- Closes the oil filler of a pump's gear case. It is opened and shut by hand, without tools.
- Datum: the top face of the filler neck, which is 38 mm in diameter and has an M30 x 1.5 internal thread 15 mm deep.
- A flat rubber sealing ring lies on that face: 30 mm bore, 36 mm outside, 2 mm thick, 1.6 mm when squeezed.
- The cap also carries the gear case's breather. This has an M6 thread 6 mm long and a body 11 mm in diameter, and must connect with the air inside the neck.
- Inside: mineral oil thrown up by gears, at atmospheric pressure. Outside: plant air.
- 50 a year are needed.

Two jobs meet here: a seal that a hand can tighten, and a way out for the gear case's air.

The cap is turned from S235 bar. Its rim is 44 mm across, 3 mm proud of the neck all round, and is knurled for grip. The M30 x 1.5 spigot is 12 mm long.

Behind the thread runs a relief groove, 3.15 mm wide and 27.7 mm in diameter. Without it, the unfinished last turns would bind in the neck before the shoulder had squeezed the ring.

A 22 mm bore hollows the cap from below and leaves a 7 mm crown, enough for the breather's 6 mm thread. The M6 hole is tapped through the crown, 7.5 mm off centre, and opens wholly into the bore. At the relief groove the wall is still (27.7 - 22) / 2 = 2.85 mm thick, plenty for hand force. The outside is painted.

The part in build123d (millimetres):

```python
"""Filler cap. Screwed down by hand; its rim is knurled.

z = 0 is the shoulder that presses the ring, 1.6 above the neck's top face; the spigot points down.
"""

from build123d import *

UP = (0, 0, 1)
DOWN = (0, 0, -1)
FAR = (0, 1, 0)
REAR = (1, 0, 0)
CUT = Mode.SUBTRACT
R_12 = 20.96
FILLER_THREAD = 30  # M30 x 1.5
EDGE = 0.5
RELIEF = {R_12: (3.15, 18.4), FILLER_THREAD: (3.15, 27.7)}  # width and diameter of the groove behind a thread
CAP_D, CAP_H, BREATHER_OFF = 44, 9, 7.5
CAP_BORE = 22
CAP_CROWN = 7
BREATHER_THREAD = 6
ENGAGE = 12


def at(origin, way=UP, turn=0):
    """A place whose z points along way, turned about it."""
    across = FAR if abs(way[0]) > 0.5 else REAR
    return Plane(origin, x_dir=across, z_dir=way).location * Rot(0, 0, turn)


def rounds(places, way, d, length, mode=Mode.ADD):
    with Locations(*[at(place, way) for place in places]):
        Cylinder(d / 2, length, align=(Align.CENTER, Align.CENTER, Align.MIN), mode=mode)


def drill(places, way, d, depth):
    rounds(places, way, d, depth, CUT)


def disc(d, z0, z1, mode=Mode.ADD):
    rounds([(0, 0, z0)], UP, d, z1 - z0, mode)


def outline(*corners):
    """A polygon; a third number rounds that corner."""
    with BuildSketch() as sketch:
        with BuildLine():
            Polyline(*[corner[:2] for corner in corners], close=True)
        make_face()
        for u, v, radius in (corner for corner in corners if len(corner) == 3):
            fillet(sketch.vertices().sort_by_distance((u, v, 0))[0], radius)
    return sketch.sketch


def turned(*corners, mode=Mode.ADD):
    """A profile in r and z, revolved about z."""
    revolve(Plane.XZ * outline(*corners), Axis.Z, mode=mode)


def pipe_spigot(d, shoulder):
    """Corners of a male thread, from the axis at its tip to the end of its relief."""
    width, root = RELIEF[d]
    return (0, -ENGAGE), (root / 2, -ENGAGE), (d / 2, (d - root) / 2 - ENGAGE), (d / 2, shoulder - width), (root / 2, shoulder - width), (root / 2, shoulder)


r = CAP_D / 2
with BuildPart() as cap:
    turned(*pipe_spigot(FILLER_THREAD, 0), (r - EDGE, 0), (r, EDGE), (r, CAP_H, 3), (0, CAP_H))
    disc(CAP_BORE, -ENGAGE, CAP_H - CAP_CROWN, CUT)
    drill([(BREATHER_OFF, 0, CAP_H)], DOWN, BREATHER_THREAD, CAP_CROWN)

result = cap.part
```
